Two CAT 50 tools, 200 N each, hang from this tool changer arm, 265 mm either side of its 40 mm shaft. Everything below repeats after half a turn; x runs outward, z up from the underside. The flange (98.4 across, 60° groove, root 91.25, centred at z = 31) enters from +y; a 25.4 x 5 key with an M4 screw at y = -57 drives it, and the spindle's keys pass above. A 20 mm spring plunger lies at y = 24.5, z = 20, its spring seated at x = 75, its 12 mm tail reaching in to x = 45, with an M10 x 1 stop screw at x = 165. A lock pin (8 shank, 28 head) rises to z = 22.5 at (40, 24.5). A hub below takes an M10 screw at (42, -26), a switch dog two M8 at (147, -18). Once only: an M8 set screw at z = 27 and an M4 dog at (-22, -42). 200 a year.

The plunger settles the thickness: a 20 mm bore centred at z = 20 in 36 mm plate leaves 10 mm below and 6 above. I cut the blank from 42CrMo4, mill it, gun-drill the long bores from the ends, then nitride it so that ridges and bores resist wear.

Each pocket is an open hook, relieved to 102 mm round the flange. A 60° ridge at 92.5 mm enters the V-groove, clears its root and carries the tool's weight. A notch 35 wide and 8 deep clears the spindle's key, with the holder key's slot below it.

Beyond x = 203 the underside is stepped up by 7 mm. The smallest section is then behind the pocket, 12 x 16 mm less the key screw's hole. With the whole tool on the hook's tip it sees 200 x 46 / 376 = 24 MPa in bending and, beside the hole, 22 MPa in twist.

The throat's inner corners have an 11 mm radius for the cutter. A 3 mm hole vents each plunger bore.

CAD program (CadQuery, mm):

```python
"""Arm."""

import math
import cadquery as cq

BREAK = 0.3  # chamfer on two upright corners at each end of the arm
ARM_T = 36
ARM_W = 97
BODY_END = 200
STEP_X = 203
STEP = 7
POCKET_X, POCKET_D, THROAT_Y, THROAT_R = 265, 102, -2.5, 11
HOOK = [(319, 5), (325, 5), (327, 3), (327, -22), (304, -63), (237, -63), (211, -ARM_W / 2)]
HOOK_BACK = -HOOK[4][1]
RIDGE_D, RIDGE_TIP, RIDGE_ANGLE, RIDGE_Z = 92.5, 3.5, 60, ARM_T - 5  # CAT 50 V-flange: 98.4 across, groove root 91.25, 107.25 over 7 mm pins
RIDGE_BASE = RIDGE_TIP + (POCKET_D - RIDGE_D) * math.tan(math.radians(RIDGE_ANGLE / 2))
KEY_W = 25.4
KEY_T = 5
KEY_SCREW = 57
NOTCH_W, NOTCH_Z = 35, ARM_T - 8  # clears the spindle's drive key
HUB_SCREWS = [(42, -26), (-42, 26)]
HUB_TAPPED, DOG_TAPPED, SMALL_TAPPED = 20, 15, 10
SET_Z, SET_HOLE_D = 27, 10
SET_THREAD = 8
SET_SINK = 14
DOG_AT = (147, -18)
DOG_ANGLE = 26
DOG_PITCH = 30
HOME_DOG_AT = (-22, -42)
HOME_DOG_PITCH = 12
PLUNGER_D, PLUNGER_Y, PLUNGER_Z, PLUNGER_MOUTH_D = 20, 24.5, 20, 24
PLUNGER_TAIL = 57.8
PLUNGER_TAIL_D = 12
PLUNGER_TRAVEL = 12.5
SPRING_SEAT = 75
TAIL_HOLE_D, TAIL_HOLE_X = PLUNGER_TAIL_D + 0.5, PLUNGER_TAIL - PLUNGER_TRAVEL - 0.5
STOP_X = 165
VENT_X = 100
VENT_D = 3
STOP_THREAD = 10
LOCK_X, LOCK_D = 40, 8
LOCK_HEAD_D = 28
LOCK_HEAD_T = 10.5
LOCK_Z = 2
LOCK_TRAVEL = 10
LOCK_DEPTH = LOCK_Z + LOCK_HEAD_T + LOCK_TRAVEL
SEAT_D = 40

# the hook's lip meets the ridge at y = 0 and runs on to the throat line inside the pocket
lip_x = POCKET_X + RIDGE_D / 2
lip_end = lip_x + (HOOK[0][0] - lip_x) * THROAT_Y / HOOK[0][1]
half = [(BODY_END, ARM_W / 2), (BODY_END, THROAT_Y), (lip_end, THROAT_Y), *HOOK]


def corner(edge):
    """Distance of an upright edge from the arm's two centre lines."""
    return round(abs(edge.Center().x), 1), round(abs(edge.Center().y), 1)


arm = (
    cq.Workplane("XY")
    .polyline(half + [(-x, -y) for x, y in half])
    .close()
    .extrude(ARM_T)
    .edges("|Z")
    .filter(lambda e: corner(e) in ((BODY_END, -THROAT_Y), (HOOK[-1][0], ARM_W / 2)))
    .fillet(THROAT_R)
    .edges("|Z")
    .filter(lambda e: corner(e) in ((BODY_END, ARM_W / 2), (HOOK[4][0], HOOK_BACK)))
    .chamfer(BREAK)
)

# hub
arm = (
    arm.copyWorkplane(cq.Workplane("XY", origin=(0, 0, ARM_T)))
    .pushPoints([(0, 0)])
    .hole(SEAT_D)
    .copyWorkplane(cq.Workplane("XY"))
    .pushPoints(HUB_SCREWS)
    .circle(5)
    .cutBlind(HUB_TAPPED)
    .copyWorkplane(cq.Workplane("ZX", origin=(0, ARM_W / 2, SET_Z)))
    .pushPoints([(0, 0)])
    .cboreHole(SET_THREAD, SET_HOLE_D, SET_SINK, ARM_W / 2)
    .copyWorkplane(cq.Workplane("XY", origin=(*HOME_DOG_AT, ARM_T)))
    .rarray(HOME_DOG_PITCH, 1, 2, 1)
    .hole(4, SMALL_TAPPED)
)

pocket = (
    cq.Workplane("YZ", origin=(POCKET_X, 0, 0))
    .polyline([
        (0, 0),
        (POCKET_D / 2, 0),
        (POCKET_D / 2, RIDGE_Z - RIDGE_BASE / 2),
        (RIDGE_D / 2, RIDGE_Z - RIDGE_TIP / 2),
        (RIDGE_D / 2, RIDGE_Z + RIDGE_TIP / 2),
        (POCKET_D / 2, RIDGE_Z + RIDGE_BASE / 2),
        (POCKET_D / 2, ARM_T),
        (0, ARM_T),
    ])
    .close()
    .revolve(360, (0, 0, 0), (0, 1, 0))
)
step = cq.Workplane("XY", origin=(STEP_X, 0, 0)).box(POCKET_X, POCKET_X, STEP, centered=(False, True, False))
notch, key_seat = [
    cq.Workplane("XY", origin=(POCKET_X, -HOOK_BACK, floor)).box(width, HOOK_BACK, ARM_T, centered=(True, True, False))
    for width, floor in ((NOTCH_W, NOTCH_Z), (KEY_W, NOTCH_Z - KEY_T))
]

# cut one end, turn the arm round, cut the other
for _ in range(2):
    arm = (
        arm.cut(pocket)
        .cut(step)
        .cut(notch)
        .cut(key_seat)
        .copyWorkplane(cq.Workplane("XY", origin=(POCKET_X, -KEY_SCREW, NOTCH_Z - KEY_T)))
        .pushPoints([(0, 0)])
        .hole(4, SMALL_TAPPED)
        .copyWorkplane(cq.Workplane("YZ", origin=(BODY_END, PLUNGER_Y, PLUNGER_Z)))
        .pushPoints([(0, 0)])
        .cboreHole(TAIL_HOLE_D, PLUNGER_D, BODY_END - SPRING_SEAT, BODY_END - TAIL_HOLE_X)
        .pushPoints([(0, 0)])
        .cskHole(PLUNGER_D, PLUNGER_MOUTH_D, 90, PLUNGER_D)
        .copyWorkplane(cq.Workplane("YX", origin=(LOCK_X, PLUNGER_Y, 0)))
        .pushPoints([(0, 0)])
        .cboreHole(LOCK_D, LOCK_HEAD_D, LOCK_DEPTH)
        .copyWorkplane(cq.Workplane("ZX", origin=(0, ARM_W / 2, PLUNGER_Z)))
        .pushPoints([(0, STOP_X)])
        .hole(STOP_THREAD, ARM_W / 2 - PLUNGER_Y)
        .pushPoints([(0, VENT_X)])
        .hole(VENT_D, ARM_W / 2 - PLUNGER_Y)
        .copyWorkplane(cq.Workplane("XY", origin=(*DOG_AT, ARM_T)).transformed(rotate=(0, 0, DOG_ANGLE)))
        .rarray(DOG_PITCH, 1, 2, 1)
        .hole(8, DOG_TAPPED)
        .rotate((0, 0, 0), (0, 0, 1), 180)
    )

result = arm
```
